Design the door frame for a 60 °C printing chamber. It fills a recess 393 x 582.5, 15.5 mm deep, top corners R26.5, and shuts 1.06 off its floor; x from the middle, z from the lower edge. The acrylic pane, 348 x 545 x 4.76 from z 22, lies on 1.1 tape, can outgrow the frame by 2.1, and ends flush with its back against a gasket. Leave 332 x 529 clear. Hinge leaves 16 high, tapped M4 in the middle, stand on the front at x -188.5, z 51.5 and 506.5; fork prongs 12 wide pass it 8.7 to 17 above and below each. Flush in the back go keepers 14 x 26 x 3.04 at x 183.5, z 51 and 493, tapped M3 at x 186, 8.5 above and below their middles, for 25 N magnets, and a switch magnet 6 x 3 at x 181, z 346. An M4 earth stud stands behind at x -185, z 241. A gloved hand pulls it open. 300 a year.

The pane sets most of this frame. I mill it from 12.7 mm 6061 plate and powder coat it, so that rebate, pockets and hinge notches are in one piece.

The outline, 389 x 578.5, leaves 2 mm all round. The rebate gives the pane 1.5 mm on each side, 3 in all against 2.1 of growth. It is 5.86 deep: pane plus tape.

The border is 7.94 thick, which would leave only 2.1 mm in front of the pane's edge. A raised bead round the window keeps the full 12.7. After its 4 mm bevel at least 3.3 remains in front of the rebate, but the neck from the rebate's corner to the bead's foot is only 2.1. It holds: 100 N on 100 mm of the window's edge, 10 mm out, bends it to 6 x 100 x 10 / (100 x 2.1²) = 14 MPa, against a yield of 240.

Notches 10 high let the fork prongs through and leave a 16 mm tongue for each leaf.

The magnets sit 372 mm from the hinge, and hold 50 N. A finger pull milled in the lower edge, 313.5 mm from the hinge, would take up to 50 x 372 / 313.5 = 59 N, and between its lip and the floor behind the door there would be only 4.76 + 1.06 = 5.8 mm: a gloved fingertip some 14 mm thick cannot hook in. So the right border carries a bought bow handle, where the pull is 50 x 372 / 373.5 = 50 N. Two M4 x 16 screws, countersunk from the back at x 185, z 200 and 300, reach 16 - 7.94 = 8 mm into its feet, which are tapped at least 9 deep and at most 16 wide, to stand clear of the bead. The handle has 35 mm of finger room. The recess's rim stands 15.5 - 1.06 - 7.94 = 6.5 mm above the border, and over it 28.5 remain, twice a gloved fingertip.

The model, in build123d:

```python
"""Door frame. The back face is y = 0, and the front looks to -y. z counts from under the machine's feet: the recess's lower edge is z = 534."""

from build123d import *

FRONT = (0, -1, 0)
SIDES = (-1, 1)
CLEAR = {3: 3.4, 4: 4.5, 5: 5.5, 6: 6.6, 8: 9, 10: 11}
WIDTH = 404
HEIGHT = 1100
CORNER = 32
BOTTOM = 22
TOP = BOTTOM + HEIGHT
RIM_W = 5.5
POCKET_X = WIDTH / 2 - RIM_W
BAND_Z1 = 534
DOOR_GAP = 2
DOOR_T = 7.94
DOOR_PLATE = 12.7
WINDOW_W, WINDOW_Z0, WINDOW_Z1, WINDOW_R, BEAD_W, BEAD_BEVEL = 332, 564, 1093, 15, 10, 4
PANE_T = 4.76
PANE_LAP = 8
PANE_ROOM = 1.5
PANE_TAPE_T = 1.1
PANE_REBATE_D = PANE_T + PANE_TAPE_T
HINGE_X = -188.5
HINGE_ZS = (585.5, 1040.5)
FORK_W = 12
FORK_H = 34
LEAF_H = 16
PULL_X, PULL_ZS = 185, (734, 834)  # the bow handle's screws
CATCH_X, CATCH_ZS, CATCH_H, CATCH_SCREW = 186, (585, 1027), 26, 8.5
KEEPER_X, KEEPER_W, KEEPER_T = 183.5, 14, 3.04
JAMB_X = 181
REED_Z = 880
DOOR_STUD = (-185, 775)
STRAP_W = 14
STRAP_POCKET_L = 70


def facing(points, way):
    return Locations(*[Plane(p, z_dir=way) for p in points])


def rod(points, way, d, length, mode=Mode.ADD):
    with facing(points, way):
        Cylinder(d / 2, length, align=(Align.CENTER, Align.CENTER, Align.MIN), mode=mode)


def cone(points, way, d0, d1, length, mode=Mode.ADD):
    with facing(points, way):
        Cone(d0 / 2, d1 / 2, length, align=(Align.CENTER, Align.CENTER, Align.MIN), mode=mode)


def drill(points, way, d, depth):
    rod(points, way, d, depth, Mode.SUBTRACT)


def countersink(points, way, d, depth):
    drill(points, way, CLEAR[d], depth)
    cone(points, way, 2.24 * d, d, 0.62 * d, Mode.SUBTRACT)


def on_y(y, places):
    return [(x, y, z) for x, z in places]


def front(y):
    """The sketch plane at y, with the axes x and z."""
    return Plane.XZ.offset(-y)


def panel(width, z0, z1, low_r, high_r=None):
    """An upright rectangle with round corners, drawn in the open sketch."""
    with Locations((0, (z0 + z1) / 2)):
        shape = Rectangle(width, z1 - z0)
    corners = shape.vertices().group_by(Axis.Y)
    fillet(corners[0], low_r)
    fillet(vertices().group_by(Axis.Y)[-1], high_r or low_r)


def round_window(by, mode=Mode.ADD):
    """The door's window, wider all round."""
    with Locations((0, (WINDOW_Z0 + WINDOW_Z1) / 2)):
        RectangleRounded(WINDOW_W + 2 * by, WINDOW_Z1 - WINDOW_Z0 + 2 * by, WINDOW_R + by, mode=mode)


edge = POCKET_X - DOOR_GAP
with BuildPart() as door:
    with BuildSketch(front(0)):
        panel(2 * edge, BAND_Z1 + DOOR_GAP, TOP - RIM_W - DOOR_GAP, 3, CORNER - RIM_W - DOOR_GAP)
    extrude(amount=DOOR_T, dir=FRONT)
    with BuildSketch(front(-DOOR_T)):
        round_window(BEAD_W)
    extrude(amount=DOOR_PLATE - DOOR_T, dir=FRONT)
    chamfer(door.faces().sort_by(Axis.Y)[0].edges(), BEAD_BEVEL)
    with BuildSketch(front(0)):
        round_window(0)
        with Locations(*[(-edge, z + s * (LEAF_H + FORK_H + 2) / 4) for z in HINGE_ZS for s in SIDES]):
            RectangleRounded(2 * (edge + HINGE_X + FORK_W / 2 + 2), (FORK_H + 2 - LEAF_H) / 2, 1.7)
    extrude(amount=DOOR_PLATE, dir=FRONT, mode=Mode.SUBTRACT)
    with BuildSketch(front(0)):
        round_window(PANE_LAP + PANE_ROOM)
    extrude(amount=PANE_REBATE_D, dir=FRONT, mode=Mode.SUBTRACT)
    with BuildSketch(front(0)):
        with Locations((DOOR_STUD[0], DOOR_STUD[1] - STRAP_POCKET_L / 2)):  # left bare for the earth strap's ring
            SlotCenterToCenter(STRAP_POCKET_L, STRAP_W, rotation=90)
    extrude(amount=PANE_T, dir=FRONT, mode=Mode.SUBTRACT)
    drill(on_y(0, [DOOR_STUD]), FRONT, 4, DOOR_T)  # the stud's flush head lies under the paint
    with BuildSketch(front(0)):
        with Locations(*[(KEEPER_X, z) for z in CATCH_ZS]):
            RectangleRounded(KEEPER_W + 0.4, CATCH_H + 0.4, 2.6)
    extrude(amount=KEEPER_T, dir=FRONT, mode=Mode.SUBTRACT)
    drill([(CATCH_X, 0, z + s * CATCH_SCREW) for z in CATCH_ZS for s in SIDES], FRONT, CLEAR[3], DOOR_T)
    countersink([(HINGE_X, 0, z) for z in HINGE_ZS], FRONT, 4, DOOR_T)
    countersink([(PULL_X, 0, z) for z in PULL_ZS], FRONT, 4, DOOR_T)  # a gloved hand needs the bow handle that these hold
    drill([(JAMB_X, 0, REED_Z)], FRONT, 6.1, 3)

result = door.part
```
